Design the front of a floor-standing wooden chest, the side that everyone sees. Take x from the middle of its width, to the right as seen from outside, and height from the top of the base.

- Two end walls, 20 mm thick and 480 mm high, butt against its inner face, centred at x ±417.5. Their end grain must not show.
- From each end wall, 8 mm dowels stand out 13 mm at heights 48, 176, 304 and 432.
- The base lies below; 4 mm screws come up through it at x ±80 and ±240, in the middle of the wall's thickness, and reach 24 mm into the wall.
- The lid rests on the rim, level with the end walls. A 113 kg adult may sit on it.
- Timber with loose knots is allowed, but no open holes. On the sample panel the knots lie at x −214, height 441, and x −203, height 122, and are less than 35 mm across.
- 600 are needed a year.

To hide the end grain, the wall runs over both end walls: 855 mm wide and 480 mm high. It is edge-glued pine, 20 mm thick, with level grain, so it swells in height together with end walls laid the same way.

The dowel bores are 14 mm deep, 1 mm more than the dowels need for glue, and leave 6 mm of wood in front. The router drills them from inside in the same set-up as the outline. Then the panel is turned, and each loose knot is bored out at 35 mm, 8 mm deep, for a flush plug of side-grain pine. That leaves 12 mm behind the plug.

The base screws get 2.6 mm pilots, 26 mm deep, drilled into the lower edge in a jig. The rim and the outer upright edges are eased by 2 mm, where hands and legs touch them. Strength decides nothing here: on edge, the wall is a beam 480 mm deep.

The model, in FreeCAD:

```python
"""Front wall."""

import FreeCAD as App
import Part
from FreeCAD import Vector

PANEL = 20
BOX_W = 855
WALL_H = 480
EASE_R = 2
PLUG_D = 35
PLUG_T = 8
PLUG_AT = [(-214, 201), (-203, -118)]  # from the middle of the front wall
DOWEL_D = 8
DOWEL_IN_FACE = 13
DOWEL_PITCH = 128
DOWELS = 4
FACE_BORE = DOWEL_IN_FACE + 1
PILOT_D = 2.6
EDGE_PILOT = 26
BASE_PITCH = 160
WALL_SCREWS = 4
END_X = (BOX_W - PANEL) / 2
SIDES = (-1, 1)


def row(count, pitch, middle=0):
    return [middle + (i - (count - 1) / 2) * pitch for i in range(count)]


DOWEL_ZS = row(DOWELS, DOWEL_PITCH)
DOWEL_AT = [(s * END_X, z) for s in SIDES for z in DOWEL_ZS]
WALL_SCREW_XS = row(WALL_SCREWS, BASE_PITCH)


def long_wall(outside, height, dowels):
    """The blank of front and back, upright about its middle; outside is the side in y that faces the room."""
    dowel_bores = [
        Part.makeCylinder(
            DOWEL_D / 2, FACE_BORE, Vector(x, -outside * PANEL / 2, z), Vector(0, outside, 0)
        )
        for x, z in dowels
    ]
    pilots = [
        Part.makeCylinder(PILOT_D / 2, EDGE_PILOT, Vector(x, 0, -height / 2))
        for x in WALL_SCREW_XS
    ]
    blank = Part.makeBox(BOX_W, PANEL, height, Vector(-BOX_W / 2, -PANEL / 2, -height / 2))
    eased = []
    for edge in blank.Edges:
        mid = edge.CenterOfMass
        long_top = abs(mid.x) < 0.01 and mid.z > 0
        outer_upright = abs(mid.z) < 0.01 and mid.y * outside > 0
        if long_top or outer_upright:
            eased.append(edge)
    return blank.makeFillet(EASE_R, eased).cut(dowel_bores + pilots)


plugs = [
    Part.makeCylinder(PLUG_D / 2, PLUG_T, Vector(x, -PANEL / 2, z), Vector(0, 1, 0))
    for x, z in PLUG_AT
]

result = long_wall(-1, WALL_H, DOWEL_AT).cut(plugs)
Part.show(result)
```
